A servomotor turns a robot's column through one spur gear pair; this is the gear on the motor shaft. Heights are in mm below the motor's mounting face.

- Mating wheel: 124 teeth, module 2, 20° pressure angle, 20 wide, from 34 to 54. Centre distance 160.
- Motor shaft: 32 diameter, ending at 58, with a 10 mm wide key from 22 to 54 that stands 3 mm proud.
- Room: a round well of 88 diameter, down to 62.
- 75 Nm at peak, up to 2,450 rpm, reversing all day.
- Runs in oil. It must not work loose on the shaft.
- Yearly need: 20.

The centre distance settles the tooth count: 2 x 160 / 2 − 124 = 36. The tip diameter of 76 mm leaves 6 mm all round in the well.

75 Nm on a 36 mm pitch radius is 2.1 kN at the teeth, or about 140 MPa at their roots over the wheel's 20 mm. Reversing duty also wears the flanks, so the gear is hobbed from 16MnCr5 and case-hardened.

It is 36 mm long, which covers the whole 32 mm key and overlaps the wheel on both sides. The teeth run the full length, so there is no separate hub to turn.

The bore is ground after hardening, 0.02 mm under the shaft. The gear goes on warm and grips with about 50 MPa, which at a friction of 0.12 holds some 300 Nm, four times the peak. The key is a reserve, should the grip ever slip. Between keyway and tooth root 14 mm of steel remain.

CAD program (FreeCAD, mm):

```python
"""A1 pinion. z = 0 is its lower end, 57 below the motor's mounting face; z runs up toward the motor."""

import math
import FreeCAD as App
import Part
from FreeCAD import Vector

KEYS = {5: (5, 3, 2.3), 6: (6, 3.5, 2.8), 10: (8, 5, 3.3)}  # DIN 6885 by width: height, depth in the shaft, depth in the hub
LEAD_IN = 0.8
HUB_FIT = {15: 0.01, 20: 0.015, 30: 0.02, 32: 0.02, 55: 0.04}  # interference of keyed hubs by bore, each finished to its measured shaft; they slide on at 140 C, under the temper of their teeth
Z = Vector(0, 0, 1)

MAIN_MOTOR = dict(shaft_d=32)
MODULE = 2
A1_PINION = 36


def turned(profile):
    """Revolves corners (r, z) about Z."""
    points = [Vector(r, 0, z) for r, z in profile]
    return Part.Face(Part.makePolygon(points + points[:1])).revolve(Vector(0, 0, 0), Z, 360)


def keyway(d, width, z0, z1):
    return Part.makeBox(d / 2 + KEYS[width][2], width, z1 - z0, Vector(0, -width / 2, z0))


def teeth(module, count, z0, z1, backlash=0.12):
    """A 20 degree involute spur gear with a tooth on +X."""
    pitch_r, angle = module * count / 2, math.radians(20)
    base_r, tip_r, root_r = pitch_r * math.cos(angle), pitch_r + module, pitch_r - 1.25 * module

    def involute(a):
        return math.tan(a) - a

    def half(r):
        return (math.pi * module / 2 - backlash) / (2 * pitch_r) + involute(angle) - involute(math.acos(min(base_r / r, 1)))

    def point(r, a):
        return Vector(r * math.cos(a), r * math.sin(a), z0)

    low = max(base_r, root_r)
    radii, edges = (low, (low + tip_r) / 2, tip_r), []
    step = 2 * math.pi / count
    for k in range(count):
        a = step * k
        rising = [point(r, a - half(r)) for r in radii]
        falling = [point(r, a + half(r)) for r in reversed(radii)]
        root_start, root_end = point(root_r, a + half(low)), point(root_r, a + step - half(low))
        if low > root_r:
            edges.append(Part.makeLine(point(root_r, a - half(low)), rising[0]))
        edges.append(Part.Arc(*rising).toShape())
        edges.append(Part.makeLine(rising[-1], falling[0]))
        edges.append(Part.Arc(*falling).toShape())
        if low > root_r:
            edges.append(Part.makeLine(falling[-1], root_start))
        edges.append(Part.makeLine(root_start, root_end))
    gear = Part.Face(Part.Wire(edges)).extrude(Z * (z1 - z0))
    for z, inward in ((z0, 1), (z1, -1)):
        ring = turned([(tip_r - 2 * LEAD_IN, z - inward * LEAD_IN), (tip_r + LEAD_IN, z + 2 * inward * LEAD_IN), (tip_r + LEAD_IN, z - inward * LEAD_IN)])
        ring.rotate(Vector(0, 0, 0), Z, 180 / count)
        gear = gear.cut(ring)
    return gear


def hub_bore(shaft_d):
    return shaft_d - HUB_FIT[shaft_d]


count = A1_PINION
width = 36
shaft_d = MAIN_MOTOR["shaft_d"]
key_width = 10
bore_r = hub_bore(shaft_d) / 2

gear = teeth(MODULE, count, 0, width)
gear = gear.cut(turned([
    (0, 0),
    (bore_r + LEAD_IN, 0),
    (bore_r, LEAD_IN),
    (bore_r, width - LEAD_IN),
    (bore_r + LEAD_IN, width),
    (0, width),
]))
gear = gear.cut(keyway(shaft_d, key_width, 0, width))

result = gear
Part.show(result)
```
